Close the front of the robot's belly over its power board. Datum: hip axis at the middle; x left, y back, z up.

The front rib's face is at y -47. It has 3.4 mm holes at x ±54, z 160 and 262, with M3 screws from behind.

The trunk's outer surface is given, as half width and front y: 116, -84 at z 104; 130, -89 at z 180; 145, -92 at z 250; 162, -94 at z 300.

Neighbouring shells: the chest's lower edge is level at z 314 between x ±72, then falls to z 250 at x ±138. The side panels' front edges run from y -42 at z 250 through y -58 at z 140 to y -80 at z 122. Their hem ends at z 112 and rises beyond x ±68.

Leads reach forward to y -85.5 at z 230. Knocks only. 100 a year.

A hundred doubly curved shells a year don't repay a mould, so this one is printed in PA12 powder, then primed and painted.

The wall is 2 mm and follows the given surface. That leaves about 3.5 mm in front of the leads at z 230. The edges stand 0.25 mm back from the seam lines. With the same on the neighbours, each joint shows 0.5 mm on its level stretches and a little less on the slanting ones.

Four bosses, 9 mm across, reach back about 40 mm to the rib at y -47. They hold heat-set M3 inserts, because the screws come from behind and a thread in nylon wears when the shell is taken off often. The front stays free of screw heads.

The shell carries nothing but itself and knocks, so it has no ribs. Where the surface meets a seam at a slant, the edge gets thin; that is acceptable without load.

The model, in CadQuery:

```python
"""Belly shell."""

import math
import cadquery as cq

INSERT = 4, 4  # M3 heat-set insert: diameter, length
WALL = 2  # of printed shells
GAP = 0.25  # half a seam between shells
FRAME_Y, RIB_T = 44, 3.04
BELLY_BOSSES = (54, 160), (54, 262)
TORSO_ROWS = [(z, -x, x, front, back, n) for z, x, front, back, n in (
    (104, 116, -84, 66, 3.2), (130, 122, -86, 70, 3.2), (180, 130, -89, 74, 3.2), (250, 145, -92, 80, 3), (300, 162, -94, 85, 3), (340, 174, -94, 88, 3),
    (380, 179, -91, 88, 3), (420, 173, -81, 83, 3), (448, 152, -66, 76, 2.8), (470, 106, -51, 67, 2.5), (490, 54, -28, 56, 2.2))]
SEAM_Z, BELLY_TOP, FLANK_Y = 250, (72, 314), (-58, -42, 42)
HEM = (68, 108), (126, 131)
X = cq.Vector(1, 0, 0)


def both(points):
    """The points and their mirror images across u = 0."""
    return [(side * u, v) for side in (1, -1) for u, v in points]


def section(z, x0, x1, y0, y1, n):
    """The outline at height z. n: 2 an ellipse, 3 full, 6 nearly square."""
    x, y, edges = (x0 + x1) / 2, (y0 + y1) / 2, []
    for side in (1, -1):
        turns = [k * math.pi / 400 for k in range(401)]
        fine = [cq.Vector(x + side * (x1 - x) * (abs(math.sin(t)) ** (2 / n) if 0 < k < 400 else 0), y + side * (y0 - y) * math.copysign(abs(math.cos(t)) ** (2 / n), math.cos(t)), z) for k, t in enumerate(turns)]
        run = [0]
        for a, b in zip(fine, fine[1:]):
            run.append(run[-1] + (b - a).Length)
        points = [fine[0]]
        for k in range(1, 12):
            s = run[-1] * k / 12
            i = sum(r <= s for r in run) - 1
            points.append(fine[i] + (fine[i + 1] - fine[i]) * ((s - run[i]) / (run[i + 1] - run[i])))
        points.append(fine[-1])
        edges.append(cq.Edge.makeSpline(points, tangents=[X * (k * side * run[-1] / 12) for k in (1, -1)], parameters=list(range(13)), scale=False))
    return cq.Wire.assembleEdges(edges)


def even(rows):
    """Rows at even steps, on curves that pass through the given ones and never overshoot them."""
    steps = [math.hypot(b[0] - a[0], max(abs(v - u) for u, v in zip(a[1:5], b[1:5]))) for a, b in zip(rows, rows[1:])]
    rates = [[(v - u) / h for u, v in zip(a, b)] for a, b, h in zip(rows, rows[1:], steps)]
    slopes = [rates[0], *([2 * p * q / (p + q) if p * q > 0 else 0 for p, q in zip(a, b)] for a, b in zip(rates, rates[1:])), rates[-1]]
    out, count = [], min(max(round(sum(steps) / 12), 16), 30)
    for i in range(count):
        s, k = i * sum(steps) / (count - 1), 0
        while k < len(steps) - 1 and s > steps[k]:
            s, k = s - steps[k], k + 1
        t, h = s / steps[k], steps[k]
        out.append([(1 + 2 * t) * (1 - t) ** 2 * a + t * (1 - t) ** 2 * h * p + t * t * (3 - 2 * t) * b + t * t * (t - 1) * h * q for a, b, p, q in zip(rows[k], rows[k + 1], slopes[k], slopes[k + 1])])
    return out


def body(rows, wall=0.0, past=(1, 1)):
    """A smooth solid through rows (z, x0, x1, y0, y1, n), from the lowest up.
    With wall it is the room inside, which runs past each end by so much."""
    rows = list(rows)
    if wall:
        near = [(rows[max(k - 1, 0)], rows[min(k + 1, len(rows) - 1)]) for k in range(len(rows))]
        rows = [(r[0], *(r[i] + wall * math.hypot(1, (b[i] - a[i]) / (b[0] - a[0])) * (1 if i % 2 else -1) for i in range(1, 5)), r[5]) for r, (a, b) in zip(rows, near)]
        rows[0], rows[-1] = (rows[0][0] - past[0], *rows[0][1:]), (rows[-1][0] + past[1], *rows[-1][1:])
    return cq.Workplane(obj=cq.Solid.makeLoft([section(*row) for row in even(rows)]))


RIB_FACE = FRAME_Y + RIB_T


def belly_zone():
    """The front of the torso between the hem and the seam to the chest."""
    (x0, z0), (x1, z1) = HEM
    x, z = BELLY_TOP
    lift = 4 + GAP
    half = [(x0, z0 + lift), (2 * x1 - x0, 2 * z1 - z0 + lift), (200, 200), (200, SEAM_Z - GAP), (138, SEAM_Z - GAP), (x, z - GAP)]
    corners = half + [(-u, v) for u, v in half[::-1]]
    return cq.Workplane("XZ", origin=(0, -30, 0)).polyline(corners).close().extrude(120)


def flank_zone(more):
    low, front, back = FLANK_Y
    return (
        cq.Workplane("YZ", origin=(62, 0, 0))
        .polyline([
            (low - 22 - more, 90), (back + more, 90), (back + more, SEAM_Z + more),
            (front - more, SEAM_Z + more), (low - more, 140), (low - 22 - more, 122),
        ])
        .close()
        .extrude(138)
        .edges(cq.selectors.NearestToPointSelector((131, low - more, 140)))
        .fillet(25)
    )


# the shell with its screw bosses
ribs = cq.Workplane("XZ", origin=(0, -RIB_FACE, 0))
bosses = ribs.pushPoints(both(BELLY_BOSSES)).circle(9 / 2).extrude(150 - RIB_FACE)
room = body(TORSO_ROWS, WALL, past=(1, -1.6)).cut(bosses)
torso_skin = body(TORSO_ROWS).cut(room)

flank = flank_zone(GAP)
insert_holes = ribs.pushPoints(both(BELLY_BOSSES)).circle(INSERT[0] / 2).extrude(INSERT[1] + 2)

belly = (
    torso_skin
    .intersect(belly_zone())
    .cut(flank)
    .cut(flank.mirror("YZ"))
    .cut(insert_holes)
)

result = belly
```
